Behind the round hatch in a fogger's front panel we need a part that carries the hinges, the seal and the catch's keeper; 200 a year. Nothing may show on the panel's face.

Datum: hatch centre on that face, y up, z out. The panel is 3 mm plastic with a Ø147.4 hole, and ends at y 81.5; above that is the hood's wall. Leave at least Ø120 clear for hands and tubes.

Two friction hinges have their axis at y 91, z −12. Their barrels, Ø8 with a flat 3.5 from the axis, run from x ±18.3 to ±30.3. A 36 mm wide arm swings between them; at 100° its stop face, 4 mm from the axis, must land on your part. There someone may push with 50 N, 143 mm from the axis.

A foam ring, Ø146 × Ø136 × 3, meets a Ø141 bead on the hatch that reaches z −3.95. At the bottom a bolt, 28 wide with a 12 mm nose and a 25° ramp, latches at z −8.1 and reaches radius 70.5.

One ring does all three jobs. It is Ø160 outside and Ø135 inside, so it has a 6 mm band to glue to the panel's back, and no screw shows.

A seat, Ø147 × 3.1 mm, holds the foam, which the bead then presses by 0.85 mm. The ring is 10 mm deep, but only 5 mm in a strip 36.6 mm wide at top and bottom. That puts its back at z −8: the arm lands there at the top, and the bolt latches behind it at the bottom with 0.1 mm to spare. A small 25° lead-in meets the bolt's ramp.

Two lugs, 12 mm long, hold the glued hinge barrels. At the stop, 50 N × 143 mm / 23.5 mm would put about 300 N on the ring's inner edge. Behind the foam's seat that edge is a lip 6 mm wide and, with its back at z −8, only 1.9 mm thick. Over the arm's 36 mm, 300 N there would bend it to about 83 MPa, and printed resin breaks at about 50. So the lip's back is cut away by 0.3 mm, to z −7.7, inside Ø148 in the top strip, and the arm lands only where the ring lies on the panel.

The lever is then 17 mm, and the force about 420 N, with a similar pull on the lugs. It bends them: 210 N × 15 mm on each lug's root, 12 mm wide and 11 mm deep, is about 13 MPa, which the resin bears.

Resin printing makes the lugs and steps without a mould. It is printed on the glued face, with supports under the seat's floor and the lugs, which hang over the plate.

The model, in build123d:

```python
"""Hatch frame."""

import math
from build123d import *

WALL = 3
BOLT_RAMP = 25
RING_IN = 135
RING_OUT = 160
RING_T = 5
RING_LEAD = 0.5
STOP_IN = 148  # the hinge arm lands outside this
SEAL_OUT = 146
SEAL_SEAT = 3.1
HINGE_Y = 91
HINGE_Z = -12
HINGE_LUG = 6.5
STAY_D = 8
STAY_FLAT = 3.5
STAY_L = 12
ARM_W = 36
PLAY = 0.3  # between printed pieces that move
HIGH = (Align.CENTER, Align.CENTER, Align.MAX)


def tan(degrees):
    return math.tan(math.radians(degrees))


def flatted(d, flat_at, grow=0):
    """A round section with a flat on its +y side."""
    with BuildSketch() as section:
        Circle(d / 2 + grow)
        with Locations((0, flat_at + grow)):
            Rectangle(d, d, align=(Align.CENTER, Align.MIN), mode=Mode.SUBTRACT)
    return section.sketch


with BuildPart() as frame:
    with Locations((0, 0, -WALL)):
        Cylinder(RING_OUT / 2, 2 * RING_T, align=HIGH)
        Cylinder(RING_IN / 2, 2 * RING_T, align=HIGH, mode=Mode.SUBTRACT)
    with Locations((0, 0, -WALL - RING_T)):  # gaps for the hinge arm and the bolt
        Box(ARM_W + 2 * PLAY, 2 * RING_OUT, RING_T, align=HIGH, mode=Mode.SUBTRACT)
    with BuildSketch(Plane.XY.offset(-WALL - RING_T)):  # keeps the arm off the lip behind the seal
        Circle(STOP_IN / 2)
        Rectangle(ARM_W + 2 * PLAY, STOP_IN, align=(Align.CENTER, Align.MIN), mode=Mode.INTERSECT)
    extrude(amount=PLAY, mode=Mode.SUBTRACT)
    with BuildSketch(Plane.YZ.offset(ARM_W / 2 + PLAY)):
        with Locations((HINGE_Y, HINGE_Z)):
            Circle(HINGE_LUG)
        Polygon((RING_IN / 2, -WALL - 1), (RING_IN / 2, -WALL - 2 * RING_T), (HINGE_Y, HINGE_Z - HINGE_LUG), (HINGE_Y, HINGE_Z + HINGE_LUG), (RING_OUT / 2, -WALL - 1), align=None)
        with Locations(Location((HINGE_Y, HINGE_Z), -90)):
            add(flatted(STAY_D, STAY_FLAT, 0.05), mode=Mode.SUBTRACT)
    mirror(extrude(amount=STAY_L), Plane.YZ)
    with Locations((0, 0, -WALL)):
        Cylinder(SEAL_OUT / 2 + 0.5, SEAL_SEAT, align=HIGH, mode=Mode.SUBTRACT)
    with Locations((0, 0, -WALL - SEAL_SEAT)):  # lead-in for the bolt
        Cone(RING_IN / 2 - RING_LEAD, RING_IN / 2 + RING_LEAD, 2 * RING_LEAD / tan(BOLT_RAMP), align=HIGH, mode=Mode.SUBTRACT)

result = frame.part
```
